A robot's forearm carries a rod above it that holds the wrist level, between two parallel pins 630 mm apart. On each pin sits a 6202 ball bearing (15 × 35 × 11 mm), from 8 to 19 mm off the face of the pin's boss (up to 50 mm wide), and outside it a retaining cap of 32 mm diameter that reaches to 25 mm, and whose first 2 mm, against the inner ring, are only 21 mm in diameter, to clear a circlip; the rod has to hold both outer rings, clear the bosses, and come off for service. It sees about 1.1 kN in normal work and 2.7 kN, push or pull, when the drive runs against a stop; the elbow motor must lift part of its weight, and 300 are needed a year.

Loads are small and weight counts, so the rod is milled from 6061-T6 flat bar. At 20 mm thick it runs from 5 to 25 mm off the bosses and ends flush with the caps.

Each 50 mm eye has a bearing seat bored to 34.98 mm, against a 3 mm lip on the boss side. A groove for a standard 35 mm circlip holds the bearing from outside. Both seats open to the same side, so they are bored in one set-up, which keeps them parallel and the 630 mm true.

The shank is 28 mm deep. Grooves 12 mm wide and 4 mm deep on both faces save 0.14 kg and leave 464 mm²: 2,700 / 464 ≈ 6 MPa. Sideways buckling needs about 21 kN. Radii of 30 mm blend shank and eyes.

CAD program (CadQuery, mm):

```python
"""Levelling rod. z = 0 is its boss side, 5 mm off the faces of the bosses, and z points away from them; one pin's axis is at x = 0, the other's at x = 630."""

import cadquery as cq

ARM = 630  # between the axes of the two pins
LEAD_IN = 0.5
GRIP = 0.02
ROD_BEARING = (15, 35, 11)
ROD_CLIP = dict(groove=37, wide=1.6)
ROD = dict(eye=50, t=20, depth=28, blend=30, lip=3, lip_d=30, flute=12, flute_depth=4)
ROD_SEAT_D = ROD_BEARING[1] - GRIP

ROD_EYES = [(0, 0), (ARM, 0)]

# Two eyes on the x axis, joined by a shank that blends into them.
shank = cq.Workplane("XY").box(ARM, ROD["depth"], ROD["t"], centered=(False, True, False))
rod = (
    cq.Workplane("XY")
    .pushPoints(ROD_EYES)
    .circle(ROD["eye"] / 2)
    .extrude(ROD["t"])
    .union(shank)
    .edges("|Z")
    .filter(lambda e: abs(e.Center().y) > 1)
    .fillet(ROD["blend"])
)

for z in (0, ROD["t"] - ROD["flute_depth"]):
    flute = (
        cq.Workplane("XY", origin=(ARM / 2, 0, z))
        .slot2D(ARM - 2 * ROD["eye"] + ROD["flute"], ROD["flute"])
        .extrude(ROD["flute_depth"])
    )
    rod = rod.cut(flute)

# A stepped bore with a lead-in
rod = (
    rod.faces(">Z")
    .workplane(origin=(0, 0, ROD["t"]))
    .pushPoints(ROD_EYES)
    .cboreHole(ROD["lip_d"], ROD_SEAT_D, ROD["t"] - ROD["lip"])
    .faces(">Z")
    .edges("%CIRCLE")
    .filter(lambda e: abs(e.radius() - ROD_SEAT_D / 2) < 1e-3)
    .chamfer(LEAD_IN)
)

grooves = (
    cq.Workplane("XY", origin=(0, 0, ROD["lip"] + ROD_BEARING[2]))
    .pushPoints(ROD_EYES)
    .circle(ROD_CLIP["groove"] / 2)
    .extrude(ROD_CLIP["wide"])
)
rod = rod.cut(grooves)

result = rod
```
